At the front of a tilting camera cradle, one spacer keeps the two 2 mm cheeks 68 mm apart, and at its right end it also holds the small weight that balances the cradle. On its axis, an M3 screw enters 6 mm at the left end and 5 mm at the right; the edge of the camera pod's flange lies 5 mm behind and 5 mm below that axis, and a square bar's face 6 mm behind it. It carries only a few grams, at up to 3 g and outdoors, and we need 50 a year.

Nothing here asks for strength, so the thread and the neighbours set the size. A 6 mm round bar leaves 1.5 mm of wall round an M3 thread and 3 mm of air to the square bar, its nearest neighbour.

The length matters most, because it holds the cheeks parallel: both ends are faced on the lathe, to 68 mm. Each is then tapped 8 mm deep on the same machine, which puts the thread on the axis and leaves room beyond either screw's tip. Round bar needs no turning on its outside and has no angle to set when it is fitted. The 6061 cuts and taps easily, and anodising protects it from the weather.

The part in CadQuery (millimetres):

```python
"""Cradle post."""

import cadquery as cq

PLATE_T = 2
FRAME_IN = 49
STIFFENER_T = 2
SIDE_Y = FRAME_IN + STIFFENER_T
POST_D = 6
TAP_DEPTH = 8
HORN_TOP = 15
CRADLE_IN = SIDE_Y - HORN_TOP - PLATE_T

length = 2 * CRADLE_IN

bar = (
    cq.Workplane("XY")
    .circle(POST_D / 2)
    .extrude(length)
    .faces("<Z")
    .workplane()
    .hole(3, TAP_DEPTH)
    .faces(">Z")
    .workplane()
    .hole(3, TAP_DEPTH)
)

result = bar
```
